A small indoor flying toy needs a see-through, domed guard over its four rotors. Heights are from the seam where it stands on the lower rim; angles are from the x axis.

- The rim below is 55 mm in outer radius and about 1 mm wide at the seam.
- Eight lugs on the rim, 1.2 mm thick, are centred at radius 52.1 mm. Those at 39°, 141°, 219° and 321° have 1.6 mm holes for 1.4 × 4 mm screws from below. Those at 5°, 85°, 175° and 275° carry pegs 1.06 mm thick and 1.2 mm high.
- Rotors and lamp stay below the seam. Air must reach the rotors freely from above.
- Height: 35 mm at most.
- A knock of 20 N straight down on the crown.
- No 12 mm ball may pass through.
- Bars under 0.9 mm do not fill in the maker's tools.
- Quantity: 200,000 a year.

The knock decides the structure. Four main ribs, 3.2 mm wide, take up to 5 N each from the crown to the rim. A web under each makes it 2.4 mm deep below the roof and 1.9 mm below the dome, and runs on down to the seam.

Rings between the ribs leave gaps of at most about 10.5 mm, so the ball stays out and air gets in. Thin ribs of 1.0 mm tie the rings. Outside radius 35 mm they stand 30° from the main ribs and from each other, which cuts the span of the ring at 44 mm to 23 mm; at 45° it would be 35 mm.

It is moulded in ABS from a sprue on the crown, so the melt runs evenly down the four main ribs. The roof's windows face up and close off between the two mould halves. Bosses over the lugs have 3.3 mm deep holes, which leave room past the screw's 2.8 mm of thread.

The model, in build123d:

```python
"""Upper cage."""

import math
from build123d import *

DRAFT = 1.0
RIM_R = 55.0
RIM_SEAM_Z = 26.8  # the upper cage stands on the lower one here
CROWN_Z, DOME_R = 57.7, 22.0
ROOF_CENTRE, ROOF_R = (12.4, -23.7), 70.1  # the arc that the roof is turned from
SKIN, DOME_SKIN, BAND_T, BAR_EDGE_R = 1.2, 1.0, 1.05, 0.4
BAND_Z, BAND_EDGE_R, TAB_DRAFT = 30.0, 1.0, 0.6  # the band is widest here
CROWN_DISC_R, GATE_DIMPLE_D, GATE_PIP_D = 4.4, 2.6, 1.2
ROOF_RINGS = ((10.8, 12.0), (18.7, 20.2), (26.9, 28.0), (34.5, 35.6), (43.5, 44.6))  # inner and outer radius
BAND_INNER_R, WINDOW_Z = 53.5, 31.3  # the windows are cut from this height up
MAIN_RIB_W, WINDOW_R = 3.2, 0.6
WEB_W, ROOF_WEB_DEPTH, DOME_WEB_DEPTH = 0.9, 1.2, 0.9  # the webs under the main ribs carry a knock on the crown to the rim
TAB_WEB_DEPTH = 0.6  # each web runs on down its tab to the seam
THIN_RIB_W = 1.0  # wide enough to fill in ABS
OUTER_RIB_ANGLES = (30, 60)
SLOT_COUNT, SLOT_W, SLOT_TOP_Z = 8, 21.3, 29.7
FIXING_R, FIXING_TOP_Z = 52.1, 30.9
RIM_SCREW_ANGLES = (39, 141, 219, 321)
RIM_PEG_ANGLES = (5, 85, 175, 275)
TAB_RIB_ANGLES = (-4, 49, 94, 131, 184, 229, 266, 311)
SCREW_L = 4.0
BOSS_D = 3.0
PILOT_D = 1.1
TIP_ROOM = 0.5
LEAD_IN = 0.2
LUG_Z = 25.6
UP = (Align.CENTER, Align.CENTER, Align.MIN)
OUTWARD = (Align.MIN, Align.CENTER)


def polar(radius, angle, z=0.0):
    return (radius * math.cos(math.radians(angle)), radius * math.sin(math.radians(angle)), z)


def around(radius, angles, z=0.0):
    """Places on a circle, each with its x pointing outward."""
    return [Location(polar(radius, a, z), a) for a in angles]


def turned(points):
    """A half section (radius, height), ready to be revolved about z."""
    with BuildSketch(Plane.XZ, mode=Mode.PRIVATE) as section:
        Polygon(*points, align=None)
    return section.sketch


def pilot_hole(clamped):
    """A blind pilot hole with its lead-in, rising from z = 0, for a screw that clamps that thickness."""
    with BuildPart(mode=Mode.PRIVATE) as hole:
        r, depth = PILOT_D / 2, SCREW_L - clamped + TIP_ROOM
        revolve(turned([(0, 0), (r + LEAD_IN, 0), (r + 0.02, LEAD_IN), (r - 0.02, depth), (0, depth)]), Axis.Z)
    return hole.part


def drafted_bar(width, *flank):
    """A bar along x; flank: heights, each with how far the sides stand out there."""
    with BuildPart(mode=Mode.PRIVATE) as bar:
        with BuildSketch(Plane.YZ):
            Polygon(*[(width / 2 + out, z) for z, out in flank], *[(-width / 2 - out, z) for z, out in reversed(flank)], align=None)
        extrude(amount=RIM_R)
    return bar.part


def fixing_plan(width, z, angles=RIM_SCREW_ANGLES + RIM_PEG_ANGLES):
    """The rim's fixings from above: each is round about its screw or peg and runs out into the rim."""
    with BuildSketch(Plane.XY.offset(z), mode=Mode.PRIVATE) as plan:
        with Locations(*around(FIXING_R, angles)):
            Circle(width / 2)
            Rectangle(RIM_R - FIXING_R - 0.6, width, align=OUTWARD)
    return plan.sketch


def hood(depth, wall=None, dome_depth=None):
    """Half section of all that lies under the upper cage's skin, from that depth on."""
    wall = depth if wall is None else wall
    lean, r = math.tan(math.radians(DRAFT)), RIM_R - wall
    foot = r + (BAND_Z - RIM_SEAM_Z) * math.tan(math.radians(TAB_DRAFT)) * (1 if wall else -1)
    with BuildSketch(Plane.XZ, mode=Mode.PRIVATE) as section:
        with Locations(ROOF_CENTRE):
            Circle(ROOF_R - depth)
        with Locations((0, CROWN_Z - DOME_R)):
            Circle(DOME_R - (dome_depth or depth))
        side = [(foot, RIM_SEAM_Z), (r, BAND_Z), (r - (CROWN_Z + 1 - BAND_Z) * lean, CROWN_Z + 1)]
        Polygon((0, RIM_SEAM_Z), *side, (0, CROWN_Z + 1), align=None, mode=Mode.INTERSECT)
        if not depth:
            fillet(section.vertices().filter_by_position(Axis.X, RIM_R - 1, RIM_R).sort_by(Axis.Y)[-1], BAND_EDGE_R)
    return section.sketch


def roof_windows():
    """The openings between the rings and ribs, seen from above."""
    dome_ring, split_ring = sum(ROOF_RINGS[0]) / 2, sum(ROOF_RINGS[3]) / 2
    with BuildSketch(Plane.XY.offset(WINDOW_Z), mode=Mode.PRIVATE) as plan:
        Circle(BAND_INNER_R)
        for inner, outer in reversed(ROOF_RINGS):
            Circle(outer, mode=Mode.SUBTRACT)
            Circle(inner)
        Circle(CROWN_DISC_R, mode=Mode.SUBTRACT)
        with PolarLocations(0, 4):
            Rectangle(RIM_R, MAIN_RIB_W, align=OUTWARD, mode=Mode.SUBTRACT)
        with PolarLocations(dome_ring, 4, 45):
            Rectangle(split_ring - dome_ring, THIN_RIB_W, align=OUTWARD, mode=Mode.SUBTRACT)
        for angle in OUTER_RIB_ANGLES:
            with PolarLocations(split_ring, 4, angle):
                Rectangle(RIM_R - split_ring, THIN_RIB_W, align=OUTWARD, mode=Mode.SUBTRACT)
        fillet(plan.vertices(), WINDOW_R)
    return plan.sketch


def lattice():
    """The hood with its windows; the bars are rounded on top, then underneath."""
    with BuildPart(mode=Mode.PRIVATE) as part:
        revolve(hood(0), Axis.Z)
        revolve(hood(SKIN, BAND_T, DOME_SKIN), Axis.Z, mode=Mode.SUBTRACT)
        extrude(roof_windows(), amount=CROWN_Z, mode=Mode.SUBTRACT)
        for side in (1, -1):
            skin = part.faces().filter_by(lambda face: face.inner_wires() and side * face.normal_at().Z > 0 and face.center().Z > WINDOW_Z)
            upright = set(part.faces().filter_by(lambda face: face.geom_type in (GeomType.PLANE, GeomType.CYLINDER)).edges())
            fillet([edge for edge in skin.edges() if edge in upright], BAR_EDGE_R)
    return part.part


with BuildPart(mode=Mode.PRIVATE) as webs:
    revolve(hood(SKIN / 2), Axis.Z)
    revolve(hood(SKIN + ROOF_WEB_DEPTH, BAND_T + TAB_WEB_DEPTH, DOME_SKIN + DOME_WEB_DEPTH), Axis.Z, mode=Mode.SUBTRACT)
    with BuildPart(mode=Mode.PRIVATE) as cross:
        with PolarLocations(CROWN_DISC_R, 4):
            add(drafted_bar(WEB_W, (RIM_SEAM_Z, 0), (CROWN_Z, (CROWN_Z - RIM_SEAM_Z) * math.tan(math.radians(DRAFT / 2)))))
    add(cross.part, mode=Mode.INTERSECT)
with BuildPart(mode=Mode.PRIVATE) as fixings:
    extrude(fixing_plan(BOSS_D, RIM_SEAM_Z), amount=6, taper=-DRAFT)
    with BuildSketch(Plane.XY.offset(RIM_SEAM_Z)):
        with Locations(*around(BAND_INNER_R - 0.2, TAB_RIB_ANGLES)):
            Rectangle(1.2, THIN_RIB_W, align=OUTWARD)
    extrude(amount=6, taper=-DRAFT)
    revolve(hood(SKIN / 2), Axis.Z, mode=Mode.INTERSECT)
    with Locations((0, 0, FIXING_TOP_Z)):
        Cylinder(BAND_INNER_R - 0.05, 3, align=UP, mode=Mode.SUBTRACT)
    with Locations(*around(FIXING_R, RIM_SCREW_ANGLES + RIM_PEG_ANGLES, RIM_SEAM_Z)):
        add(pilot_hole(RIM_SEAM_Z - LUG_Z), mode=Mode.SUBTRACT)
    # a pad keeps the wall under the gate's dimple
    with Locations((0, 0, CROWN_Z - DOME_SKIN - 0.4)):
        Cone(GATE_DIMPLE_D / 2, GATE_DIMPLE_D / 2 + 0.8, 0.6, align=UP)
with BuildPart(mode=Mode.PRIVATE) as openings:
    for k in range(SLOT_COUNT):
        with BuildSketch(Plane.YZ.rotated((0, 0, (k + 0.5) * 360 / SLOT_COUNT)).offset(FIXING_R)):
            with Locations((0, SLOT_TOP_Z)):
                RectangleRounded(SLOT_W, 6, 0.6, align=(Align.CENTER, Align.MAX))
    extrude(amount=4)
    pip, dimple = GATE_PIP_D / 2, GATE_DIMPLE_D / 2
    revolve(turned([(pip, CROWN_Z + 0.1), (pip + 0.1, CROWN_Z - 0.35), (dimple - 0.3, CROWN_Z - 0.35), (dimple + 0.1, CROWN_Z + 0.1)]), Axis.Z)
with BuildPart() as cage:
    add([lattice(), webs.part, fixings.part])
    add(openings.part, mode=Mode.SUBTRACT)

result = cage.part
```
